A resin printer's build plate is locked by two cams, and each presses on a bar of the plate through a springy pad. Design the pad.

Take the floor of its pocket as the datum. The pocket is round, 10 mm across and 5.5 mm deep, and the pad is glued to its floor. On top of the pad goes a hard sliding disc, 9.5 mm in diameter and 2 mm thick, fixed to it. With the lever locked, the cam holds the disc's underside 4.2 mm above the floor. With the lever open, the cam's lowest point is 7.6 mm above the floor, and pad and disc must slide out beneath it.

During printing, resin can push the plate up with 240 N, shared by both pads. The pads must press harder than that, 200 N or so each, and still spring back after the plate has been locked for days. Expect splashes of resin. We need 600 a year.

A stiff rubber gives 200 N over less than a millimetre in this small pocket, in one piece that resin can't clog. The pad is a plain disc of polyurethane of 90 Shore A, laser-cut from 5 mm sheet. The hardness matters: 80 Shore A would give only about half the force.

Free, it stands 5 mm high, and 7 mm with the sliding disc, so it passes under the open cam with 0.6 mm to spare. Locked, it is squeezed by 0.8 mm, or 16%. I estimate 230 N at that squeeze, which is 4.1 MPa over its 57 mm². Two pads then hold 460 N against 240 N. Force and lasting set are to be tested.

The diameter is 8.5 mm because rubber keeps its volume. At 4.2 mm high the mean diameter grows to 8.5 x √(5 / 4.2) = 9.3 mm. The glued ends stay near 8.5 mm, so the middle bulges to about 9.7 mm, still free in the 10 mm pocket. A pad that filled the pocket could not bulge and would turn almost solid.

CAD program (CadQuery, mm):

```python
"""Cam pad."""

import cadquery as cq

PAD_D = 8.5
PAD_T = 5

result = cq.Workplane("XY").circle(PAD_D / 2).extrude(PAD_T)
```
